The operator's hand-held controller parks on the front of a machine's upright cover, and lifts out upwards. We need the holder for its right-hand side; a mirrored one takes the left. Datum is the middle of the controller's bottom edge, on the cover's face. The controller's grip is 102 mm wide and 39 mm deep, and widens from 95 mm above the datum. Its keys reach 36.7 mm from the middle. A plug 54 mm wide hangs from the centre of the bottom edge and stays connected. The cover's face is flat only from 20 mm above the datum; below that it slopes away. The controller weighs 0.6 kg with its plug. Yearly number: 150.

With 0.3 kg to carry on each side, 1.5 mm steel sheet is plenty. It is laser-cut, bent and painted.

The section is a Z. A foot lies on the cover, a wall runs up the controller's side, and a lip folds over its front. Wall and lip leave 0.8 mm of play, so the controller drops in without looking. The lip ends 43 mm from the middle: it covers 8 mm of the case and stays 6 mm off the keys.

At the bottom a tab, 28 mm wide, turns in under the case and carries the weight. It stops 35 mm from the middle, which leaves 8 mm beside the plug.

The wall ends 91 mm above the datum, below the point where the controller widens. The foot starts only at 22 mm, because below 20 mm the cover slopes away. It has two 3.4 mm holes, 40 mm apart, for M3 screws.

CAD program (build123d, mm):

```python
"""Right cradle. The origin lies on the cover's face, 60 mm above the datum; y points up and z off the cover."""

from build123d import *

UP = (0, 1, 0)
FRONT = (0, 0, 1)
ON_BASE = (Align.CENTER, Align.CENTER, Align.MIN)
CLEAR = {3: 3.4, 4: 4.5, 5: 5.5, 6: 6.6, 8: 9}
SHEET_T = 1.52
COVER_BOTTOM = -59
COVER_BEVEL = 18
PENDANT_D = 39
GRIP_X = 51
PENDANT_BOTTOM = -60
CRADLE_TOP, CRADLE_LIP_X, CRADLE_TAB_X, CRADLE_FOOT_X, CRADLE_SCREW_X, CRADLE_SCREWS = 31, 43, 35, 64, 59.5, (-17, 23)


def on_z(z, points):
    return [(a, b, z) for a, b in points]


def rounded(corners, plane=Plane.XY):
    """A polygon of (a, b) or (a, b, corner radius)."""
    with BuildSketch(plane) as sketch:
        turn = sum(p[0] * q[1] - p[1] * q[0] for p, q in zip(corners, corners[1:] + corners[:1]))
        Polygon(*(c[:2] for c in corners[::1 if turn > 0 else -1]), align=None)
        for a, b, radius in (c for c in corners if len(c) > 2):
            fillet(sketch.vertices().sort_by_distance((a, b, 0))[0], radius)
    return sketch.sketch


def folded(path, t, plane):
    """The section of sheet t thick that lies to the left of path; every inside radius is t."""
    points = [Vector(*p) for p in path]
    ways = [(b - a).normalized() for a, b in zip(points, points[1:])]
    near, far = [], []
    for p, before, after in zip(points, ways[:1] + ways, ways + ways[-1:]):
        across = Vector(-before.Y - after.Y, before.X + after.X) / (1 + before.dot(after))
        turn = before.cross(after).Z
        radii = [(), ()] if abs(turn) < 1e-6 else [(2 * t,), (t,)][::1 if turn > 0 else -1]
        near.append((p.X, p.Y, *radii[0]))
        far.append((p.X + across.X * t, p.Y + across.Y * t, *radii[1]))
    return rounded(near + far[::-1], plane)


def span(x, y, z, mode=Mode.ADD):
    """A block between two x, two y and two z in the part that is being built."""
    with Locations((sum(x) / 2, sum(y) / 2, sum(z) / 2)):
        Box(abs(x[1] - x[0]), abs(y[1] - y[0]), abs(z[1] - z[0]), mode=mode)


def rounds(d, z, at=((0, 0),), mode=Mode.ADD):
    """Upright cylinders between two z in the part that is being built."""
    with Locations(*on_z(min(z), at)):
        Cylinder(d / 2, abs(z[1] - z[0]), align=ON_BASE, mode=mode)


CUT = Mode.SUBTRACT

t, wall, top = SHEET_T, GRIP_X + 0.8, PENDANT_D + 0.8
start = PENDANT_BOTTOM + t
with BuildPart() as cradle:
    extrude(folded([(CRADLE_LIP_X, top), (wall, top), (wall, 0), (CRADLE_FOOT_X, 0)], t, Plane.XZ.offset(-start)), CRADLE_TOP - start, dir=UP)
    span((wall, CRADLE_FOOT_X), (start, COVER_BOTTOM + COVER_BEVEL + 3), (0, 2 * t + 1), CUT)
    extrude(folded([(wall, start + 1), (wall, PENDANT_BOTTOM), (CRADLE_TAB_X, PENDANT_BOTTOM)], t, Plane.XY.offset(7)), top - 12, dir=FRONT)
    rounds(CLEAR[3], (0, t), [(CRADLE_SCREW_X, v) for v in CRADLE_SCREWS], CUT)

result = cradle.part
```
